A feed screw's thrust bearings are clamped by an M15 × 1 lock nut, 25 mm across, that is tightened with a hook spanner. The rear bearing's inner ring, 15 mm in bore with a 21.5 mm shoulder, ends 8 mm inside the support block, where the block's hole is only 29 mm wide. This part passes the nut's clamping force to that ring along the screw's plain 15 mm journal, and lets the spanner reach the nut. It turns with the screw at up to 3000 rpm and carries up to 8 kN along the axis. Sixty are needed each year.

A 25 mm nut inside a 29 mm hole leaves 2 mm all round, too little for a hook spanner. An 8 mm long ring brings the nut out to the block's rear face, where all its slots are open.

The outside is 21.5 mm, the same as the inner ring's shoulder, so the ring stays clear of the bearing's seal and outer ring. The bore is 15.05 mm, to slide over the journal.

With 0.3 mm edge breaks, each end face runs from 15.65 to 20.9 mm diameter, or 151 mm². At 8 kN that is 53 MPa, low for 42CrMo4. The ring is turned from solid 25 mm round bar, and drilled and bored in the same clamping. Hollow bar won't do: its smallest stock size, about 32 mm outside, has a 16 mm hole, already wider than this bore. Both faces are then ground parallel, because a wedge here would tilt the inner ring and bend the screw as the nut is tightened.

The model, in CadQuery:

```python
"""Screw collar. It brings the lock nut out of the support, where a hook spanner reaches it."""

import cadquery as cq

SLEEVE_PLAY = 0.05

# 7202
THRUST_BORE = 15
THRUST_INNER = 21.5  # diameter of the inner ring's shoulder
COLLAR_L = 8


def bush(bore, outside, length):
    """A ring from x = 0 back, with its edges broken."""
    c = 0.3
    return (
        cq.Workplane("YZ")
        .circle(outside / 2)
        .circle(bore / 2)
        .extrude(-length)
        .edges("%CIRCLE")
        .chamfer(c)
    )


collar = bush(THRUST_BORE + SLEEVE_PLAY, THRUST_INNER, COLLAR_L)

result = collar
```
